Four identical road wheels are wanted for a palm-sized car that pupils assemble. Datum: the outer face of the 5 mm ring that the wheel's hub presses against; distances run outward along the axle.

- The axle is a 2 mm steel shaft with 0.3 mm end chamfers. It ends 6.9 mm out, and must be bottomed in the wheel when the hub meets the ring.
- The axle's axis is 15 mm above the floor.
- Beside one wheel a pinion turns, reaching 14.3 mm from the axle's axis and ending 0.1 mm inside the datum. Leave it at least 1 mm of room.
- Nothing may stand more than 12 mm out.
- A sideways knock of 15 N can hit the tyre.
- Pupils push the wheel on by hand, and it must then turn with the axle.
- It should look like a road car's wheel.
- Dry outdoor use; 800,000 pieces a year.

One PP moulding makes rim, spokes and tyre, 30 mm across and 8.5 mm wide. The rim is an open drum about 0.8 mm thick at its thinnest groove and 1.6 mm at its thickest block, with six thin ribs behind five spoke loops.

The tread has four staggered rows of 70 grooves, 0.3 mm deep. The mould parts between the two middle rows and the grooves widen away from there, so no slides are needed.

The hub stands 1.5 mm proud of the rim toward the car, which leaves the pinion 1.6 mm. Its seat is 6.9 mm deep and blind, so the axle's end stops the wheel in the right place. A 1 mm vent lets the air out.

The knock tips the wheel with 15 × 15 = 225 N·mm. Over 6.3 mm of effective seat that is 6 × 225 / (2 × 6.3²) = 17 MPa, within PP's strength. So the bore fits closely, at 2.04 mm, and only its inner part has crush ribs, 1.9 mm across and about 4.2 mm long, for grip.

The model, in CadQuery:

```python
"""Wheel. The spoke face lies on z = 0, the drum opens toward -z."""

from math import cos, pi, radians, sin, tan
import cadquery as cq

DRAFT = 1
PLATE_W = 37.5
GRID_MARGIN = 2.5
EDGE_ROW_Y = PLATE_W / 2 - GRID_MARGIN
AXLE_D, AXLE_L, AXLE_CHAMFER = 2, 60, 0.3
PUSH_GRIP_D = 1.9
CRUSH_RIBS, CRUSH_SHARE = 6, 0.25  # they take so little of the bore's round that a hand can push the piece on
BORE_LEAD = 0.3
END_FLOAT = 0.7  # left when both wheels are home on the axle's ends, with the collars against their hubs
COLLAR_L = 3
BRACKET_HEEL = 3.5
WHEEL_D, WHEEL_W = 30, 8.5
WHEEL_PARTING = 4.8
TREAD_BLOCKS, TREAD_DEPTH, TREAD_ROW_W, TREAD_GROOVE_W = 70, 0.3, 1.8, 0.6
TREAD_FLARE = 0.3  # a groove is wider at its mouth
TREAD_CROWN = 0.05  # each row falls by this, away from the middle
SHOULDER_DEPTH, SIDEWALL_DEPTH, SIDEWALL_R = 1.3, 0.8, 12.5
SIPE_R, SIPE_KNEE_R, SIPE_SLANT, SIPE_W = 13, 14.2, 1.5, 0.45  # the shoulder grooves run on down the sidewall, slanted
BEAD_R, BEAD_DEPTH, BEAD_SLOPE = 12.2, 0.5, 0.1
RING_R, RING_INNER_R = 11.5, 10.8
DRUM_R, DRUM_FLOOR_R, DRUM_CORNER_R = 13.5, 13.3, 0.4
SPOKES, SPOKE_DEPTH = 5, 1.8
LOOP_OUTLINE = ((3.2, 1.3), (6.4, 3.1), (10.6, 4.8))  # half of a spoke loop: heel, waist, tip
LOOP_HEEL_R = 0.8
EYE_OUTLINE = ((4.7, 1), (6.8, 2), (9, 2.7))  # half of the heart-shaped eye in a loop
EYE_HEEL, EYE_LOBE, EYE_TOP, EYE_PIP = (4.2, 0), (10, 2.35), (10.45, 0.6), (10, 0)
CENTRE_R, CENTRE_DEPTH = 4, 1.1
CAP_D, CAP_H, CAP_DISH_D, CAP_DISH_DEPTH = 3.2, 0.3, 2.1, 0.4
DISC_R, DISC_T = 6.9, 0.8
HUB_D, HUB_END, HUB_VENT_D = 5.5, 10, 1
HUB_BORE_D, HUB_GRIP_L = 2.04, 4.5  # the whole bore bears a knock on the tyre, and only its far end is ribbed
RIBS, RIB_T = 6, 0.9
RIB_CREST = ((2.2, 6.8), (8.5, 3.5), (13.8, 5.2))  # a hollow arc from within the hub to within the rim: radius, depth
EJECTOR_PADS, EJECTOR_D, EJECTOR_R, EJECTOR_H = 3, 3, 4.7, 0.2
COLLAR_Y = EDGE_ROW_Y + BRACKET_HEEL + END_FLOAT / 2
HUB_Y = COLLAR_Y + COLLAR_L
HUB_SEAT_L = AXLE_L / 2 - HUB_Y  # the axle's end stops on the floor of the seat


def polar(r, angle):
    return r * cos(radians(angle)), r * sin(radians(angle))


def level(z):
    return cq.Workplane("XY", origin=(0, 0, z))


def turned(*points):
    """A solid turned about the z axis from a profile of (radius, z) points."""
    return cq.Workplane("XZ").polyline(points).close().revolve(360, (0, 0), (0, 1))


def around(bodies, count):
    """Copies of the bodies, evenly spread about the z axis."""
    turns = [cq.Location(cq.Vector(0, 0, 0), cq.Vector(0, 0, 1), 360 / count * i) for i in range(count)]
    return cq.Workplane("XY").newObject([body.moved(turn) for body in bodies for turn in turns])


def ribbed_section(bore_d, grip_d):
    """A push-on bore with a moulded straight knurl: its ribs crush, and so take up the moulding's scatter without splitting the hub."""
    groove_w = grip_d * sin(pi * (1 - CRUSH_SHARE) / CRUSH_RIBS)
    return (
        cq.Sketch()
        .circle(grip_d / 2)
        .parray(bore_d / 2, 0, 360, CRUSH_RIBS)
        .rect(bore_d / 2, groove_w)
        .reset()
        .circle(bore_d / 2, mode="i")
        .clean()
    )


def guide_bore(bore_d, mouth, ribs_from):
    """The plain part of a bore for the axle: from a lead-in at z = mouth up to a ramp onto the ribs."""
    r = bore_d / 2
    return turned((0, mouth), (r + BORE_LEAD, mouth), (r, mouth + BORE_LEAD), (r, ribs_from), (0, ribs_from + r))


def tyre_blank(relief=0):
    """The tyre, turned solid: two high rows beside the parting and a lower one to each side, so that it draws both ways.
    With relief, the surface on which the grooves bottom."""
    high = WHEEL_D / 2 - relief
    low = high - TREAD_DEPTH - TREAD_CROWN
    outer_row, inner_row = TREAD_ROW_W - WHEEL_PARTING, -TREAD_ROW_W - WHEEL_PARTING
    sidewall = -SIDEWALL_DEPTH - relief / 2
    return (
        cq.Workplane("XZ")
        .moveTo(0, sidewall)
        .lineTo(SIDEWALL_R, sidewall)
        .tangentArcPoint((low - TREAD_CROWN, -SHOULDER_DEPTH - relief), relative=False)
        .lineTo(low, outer_row)
        .lineTo(high - TREAD_CROWN, outer_row)
        .lineTo(high, -WHEEL_PARTING)
        .lineTo(high - TREAD_CROWN, inner_row)
        .lineTo(low, inner_row)
        .lineTo(low - TREAD_CROWN - (TREAD_DEPTH - relief) / 2, -WHEEL_W)
        .lineTo(0, -WHEEL_W)
        .close()
        .revolve(360, (0, 0), (0, 1))
    )


def tread_grooves():
    """One groove of each of the four staggered rows. They widen away from the parting; that of the outer row turns down the sidewall."""
    half_step, floor = 180 / TREAD_BLOCKS, tyre_blank(TREAD_DEPTH)
    root, rim = WHEEL_D / 2 - 3 * TREAD_DEPTH, WHEEL_D / 2 + TREAD_DEPTH
    straight = ((root, 0, TREAD_GROOVE_W - TREAD_FLARE), (rim, 0, TREAD_GROOVE_W + TREAD_FLARE / 2))  # along a groove: x, y, width
    slanted = ((*polar(SIPE_R, SIPE_SLANT), SIPE_W), (SIPE_KNEE_R, 0, SIPE_W), (rim, 0, TREAD_GROOVE_W + TREAD_FLARE))
    row_edges = (0, WHEEL_PARTING - TREAD_ROW_W, WHEEL_PARTING, WHEEL_PARTING + TREAD_ROW_W, WHEEL_W)
    grooves = []
    for row, path in enumerate((slanted, straight, straight, straight)):
        near, far = sorted(row_edges[row:row + 2], key=lambda depth: abs(depth - WHEEL_PARTING))
        sections = []
        for depth in (near, far):
            draft = abs(depth - near) * tan(radians(DRAFT))
            sides = [
                [cq.Vector(x - draft * (x < SIPE_KNEE_R), y + side * (w / 2 + draft), -depth) for x, y, w in path]
                for side in (-1, 1)
            ]
            sections.append(cq.Wire.makePolygon(sides[0] + sides[1][::-1], close=True))
        groove = cq.Workplane(obj=cq.Solid.makeLoft(sections, True))
        groove = groove.rotate((0, 0, 0), (0, 0, 1), row % 2 * half_step).cut(floor)
        grooves.extend(groove.solids().vals())
    return grooves


def spoke_openings():
    """The star between the five spoke loops, and the eyes in them."""
    def other(point):
        return point[0], -point[1]

    heel, waist, tip = LOOP_OUTLINE
    outline = (
        cq.Workplane("XY")
        .moveTo(*heel)
        .threePointArc(waist, tip)
        .lineTo(BEAD_R, 0)
        .lineTo(*other(tip))
        .threePointArc(other(waist), other(heel))
        .close()
        .val()
    )
    loop_sketch = cq.Sketch().face(outline).vertices("<X").fillet(LOOP_HEEL_R).reset()
    loop = cq.Workplane("XY").placeSketch(loop_sketch).extrude(-SPOKE_DEPTH, taper=-DRAFT)
    star = (
        cq.Workplane("XY")
        .circle(RING_INNER_R)
        .extrude(-SPOKE_DEPTH, taper=DRAFT)
        .cut(around(loop.solids().vals(), SPOKES))
    )

    start, middle, end = EYE_OUTLINE
    eye = (
        cq.Workplane("XY")
        .moveTo(*start)
        .threePointArc(middle, end)
        .threePointArc(EYE_LOBE, EYE_TOP)
        .threePointArc(EYE_PIP, other(EYE_TOP))
        .threePointArc(other(EYE_LOBE), other(end))
        .threePointArc(other(middle), other(start))
        .threePointArc(EYE_HEEL, start)
        .close()
        .extrude(-SPOKE_DEPTH, taper=DRAFT)
    )
    return star, around(eye.solids().vals(), SPOKES)


def wheel_ribs():
    """The ribs behind the spokes: high at the hub, hollow in the middle, and rising again to the rim."""
    crest = [(r, -depth) for r, depth in RIB_CREST]
    (from_r, deepest), _, (to_r, _) = crest
    envelope = (
        cq.Workplane("XZ")
        .moveTo(*crest[0])
        .threePointArc(crest[1], crest[2])
        .lineTo(to_r, 0)
        .lineTo(from_r, 0)
        .close()
        .revolve(360, (0, 0), (0, 1))
    )
    return (
        level(-SPOKE_DEPTH)
        .polarArray((from_r + to_r) / 2, 0, 360, RIBS)
        .rect(to_r - from_r + RIB_T, RIB_T)
        .extrude(SPOKE_DEPTH + deepest, taper=DRAFT)
        .intersect(envelope)
    )


def wheel_seat():
    """The blind seat of the axle. Its floor has the shape of the axle's chamfered end, and a vent."""
    floor, r, end_r = HUB_SEAT_L - HUB_END, HUB_BORE_D / 2, AXLE_D / 2 - AXLE_CHAMFER
    section, guide = ribbed_section(HUB_BORE_D, PUSH_GRIP_D), guide_bore(HUB_BORE_D, -HUB_END, floor - HUB_GRIP_L)
    return (
        cq.Workplane("XY")
        .placeSketch(section)
        .extrude(-HUB_END)
        .intersect(turned((0, floor), (end_r, floor), (end_r + r, floor - r), (end_r + r, -HUB_END), (0, -HUB_END)))
        .union(guide)
        .union(cq.Workplane("XY").circle(HUB_VENT_D / 2).extrude(-HUB_END))
    )


tyre, grooves = tyre_blank(), tread_grooves()
star, eyes = spoke_openings()
ribs, seat = wheel_ribs(), wheel_seat()

# Tyre, rim bead and spoke face
wheel = tyre.union(
    turned((0, 0), (0, -SIDEWALL_DEPTH), (BEAD_R + BEAD_SLOPE, -SIDEWALL_DEPTH), (BEAD_R, -BEAD_DEPTH), (RING_R + BEAD_SLOPE, -BEAD_DEPTH), (RING_R, 0))
)

# Hollow drum, and the ten openings
hollow = (
    cq.Workplane(obj=cq.Solid.makeCone(DRUM_R, DRUM_FLOOR_R, WHEEL_W - SPOKE_DEPTH, cq.Vector(0, 0, -WHEEL_W)))
    .faces(">Z")
    .edges()
    .fillet(DRUM_CORNER_R)
)
wheel = wheel.cut(hollow).cut(star)

# Sunken centre with its cap ring
for radius, high in ((CENTRE_R, 0), (CAP_D / 2, CAP_H)):
    wheel = wheel.union(level(-SPOKE_DEPTH).circle(radius).extrude(SPOKE_DEPTH - CENTRE_DEPTH + high, taper=DRAFT))
wheel = wheel.cut(level(CAP_H - CENTRE_DEPTH).circle(CAP_DISH_D / 2).extrude(-CAP_DISH_DEPTH, taper=DRAFT))
wheel = wheel.cut(eyes)

# Disc, ejector pads, hub and ribs behind the spokes
disc = cq.Solid.makeCone(DISC_R - DISC_T / 2, DISC_R, DISC_T, cq.Vector(0, 0, -SPOKE_DEPTH - DISC_T))
pads = (
    level(-SPOKE_DEPTH - DISC_T)
    .polarArray(EJECTOR_R, 180 / RIBS, 360, EJECTOR_PADS)
    .circle(EJECTOR_D / 2)
    .extrude(-EJECTOR_H)
)
hub = level(-SPOKE_DEPTH).circle(HUB_D / 2).extrude(SPOKE_DEPTH - HUB_END, taper=DRAFT)
wheel = wheel.union(cq.Workplane(obj=disc)).union(pads).union(hub).union(ribs).cut(seat)

# Tread
wheel = wheel.cut(around(grooves, TREAD_BLOCKS))

result = wheel
```
